The floor of a small tracked robot's hull closes it against mud and stones, carries light electrical equipment, and must bear a stone pressing up with 400 N; 60 are needed a year. Taking its underside at mid-length as datum, x across and y rearward, it is welded between two 5052 side plates 250 mm apart, whose lower edges lie at −4 mm as far as y = ±314 and then rise straight to +43 at y = ±350, where upright end plates begin; each end plate's inner face (y = ±350) has a soft foam strip, 5 thick, from +43 to +53, that the floor must press on. It holds four M5-tapped posts at (−70, −156), (40, −156) and (±27, −45), a tray with M3 screws at (±80, −254) and (±80, −192), and two breakers with M4 screws at x = −87, −23, −9 and 55, y = 296, and water must be able to be let out near the front.

One sheet can be floor and both sloping ends, which leaves no corner joint to leak. I laser-cut it from 3 mm 5052-H32, the side plates' alloy, which welds and bends well, and bend both ends up by 54° on an inner radius of 6, twice the thickness.

The lips end 47 to 49 mm up and 3.6 mm short of the end plates, so they squeeze the 5 mm foam. As the side plates reach 4 mm lower, there is room for an outside fillet weld, and a flat step edge meets them first.

A 400 N stone at mid-width gives about 0.168 × 400 = 67 N·mm per mm at the welded edges. That is 6 × 67 / 3² = 45 MPa, about half of what annealed 5052 bears. Close to a weld the same stone gives up to 400 / π = 127 N·mm per mm, or 85 MPa. That is just under the 90 or so at which annealed 5052 yields, so a soft sheet may keep a small dent there. Right under a stone that touches over a 10 mm circle at mid-width it is about 100 MPa, but there the sheet still has its H32 yield strength of 160.

Tray and breakers screw into threads in the sheet: 3 mm holds six turns of M3 and four of M4. The posts take clearance holes, with screws from below. An M4 screw shuts the drain at (104, −296).

The part in build123d (millimetres):

```python
"""Belly."""

import math
from functools import cache
from build123d import *

def polar(r, angle, about=(0, 0)):
    return (about[0] + r * math.cos(math.radians(angle)), about[1] + r * math.sin(math.radians(angle)))


def grid(xs, ys):
    return [(x, y) for x in xs for y in ys]


def both(half, middle=0):
    return (middle - half, middle + half)


CLEARANCE = {2.5: 2.9, 3: 3.4, 4: 4.5, 5: 5.5, 6: 6.6, 8: 9}
HULL_HALF = 133
WALL = 8
BELLY_T = 3
BELLY_FLAT = 312
BELLY_ANGLE = 54
BELLY_RISE = 58.5
BELLY_BEND = 6
HULL_DRAIN = [(104, -296)]
SHELF_POSTS = grid((-70, 40), [-156]) + grid(both(27), [-45])
POWER_BOLTS = grid([0], both(32))
BREAKERS = {"Left": (-55, 296), "Right": (23, 296)}
BOARD_TRAY_BOLTS = grid(both(80), (-254, -192))


def outline(*corners):
    """A face through (x, y) corners; a third number rounds that corner."""
    points, ends = [Vector(c[0], c[1]) for c in corners], []
    for k, corner in enumerate(corners):
        here, r = points[k], corner[2] if len(corner) > 2 else 0
        back, on = (points[k - 1] - here).normalized(), (points[(k + 1) % len(points)] - here).normalized()
        half = math.radians(back.get_angle(on)) / 2
        ends.append([here + back * (r / math.tan(half)), here + (back + on).normalized() * (r / math.sin(half) - r), here + on * (r / math.tan(half))] if r else [here])
    return closed(ends)


def closed(runs):
    """A face from points and three-point arcs in turn, joined by straight lines."""
    edges = []
    for before, run in zip([runs[-1], *runs], runs):
        if (Vector(before[-1]) - Vector(run[0])).length > 1e-6:
            edges.append(Edge.make_line(before[-1], run[0]))
        if len(run) == 3:
            edges.append(Edge.make_three_point_arc(*run))
    face = Face(Wire(edges))
    return face if face.normal_at().Z > 0 else -face


def about_y(corners):
    return [*corners, *[(-c[0], *c[1:]) for c in reversed(corners)]]


FRONT_VIEW = Plane((0, 0, 0), (1, 0, 0), (0, -1, 0))  # sketch in (x, z)


def pad(sketch, start, end, along="Z", mode=Mode.ADD):
    """Extrudes a sketch between two levels: drawn in (x, y) along Z, (y, z) along X, (x, z) along Y."""
    plane, low = {"Z": (Plane.XY, min(start, end)), "X": (Plane.YZ, min(start, end)), "Y": (FRONT_VIEW, -max(start, end))}[along]
    extrude(plane.offset(low) * sketch, amount=abs(end - start), dir=plane.z_dir, mode=mode)


def spots(points, level, out="+Z"):
    """Places on a face that looks toward out; the points are drawn as for pad."""
    sign, axis = int(out[0] + "1"), "XYZ".index(out[1])
    normal = [sign * (k == axis) for k in range(3)]
    return [Plane((*p[:axis], level, *p[axis:]), (0, 1, 0) if axis == 0 else (1, 0, 0), normal).location for p in points]


def shifted(points, by):
    return [(x + by[0], y + by[1]) for x, y in points]


def swung(points, angle):
    return [polar(math.hypot(x, y), angle + math.degrees(math.atan2(y, x))) for x, y in points]


def drilled(places, d, depth):
    with Locations(*places):
        Cylinder(d / 2, depth, align=(Align.CENTER, Align.CENTER, Align.MAX), mode=Mode.SUBTRACT)


def tapped(places, size, depth):
    drilled(places, size, depth)


def cleared(places, size, depth):
    drilled(places, CLEARANCE[size], depth)


@cache
def make_belly():
    lip = polar(BELLY_RISE, BELLY_ANGLE, (BELLY_FLAT, 0))
    knee = BELLY_FLAT - BELLY_T * math.tan(math.radians(BELLY_ANGLE / 2))
    with BuildPart() as belly:
        pad(outline(*about_y([(BELLY_FLAT, 0, BELLY_BEND + BELLY_T), lip, polar(BELLY_T, BELLY_ANGLE + 90, lip), (knee, BELLY_T, BELLY_BEND)])), *both(HULL_HALF - WALL), "X")
        cleared(spots(SHELF_POSTS, BELLY_T), 5, BELLY_T)
        tapped(spots([p for at in BREAKERS.values() for p in shifted(swung(POWER_BOLTS, 90), at)], BELLY_T), 4, BELLY_T)
        tapped(spots(BOARD_TRAY_BOLTS, BELLY_T), 3, BELLY_T)
        tapped(spots(HULL_DRAIN, BELLY_T), 4, BELLY_T)  # drain, shut by a screw
    return belly.part


result = make_belly()
```
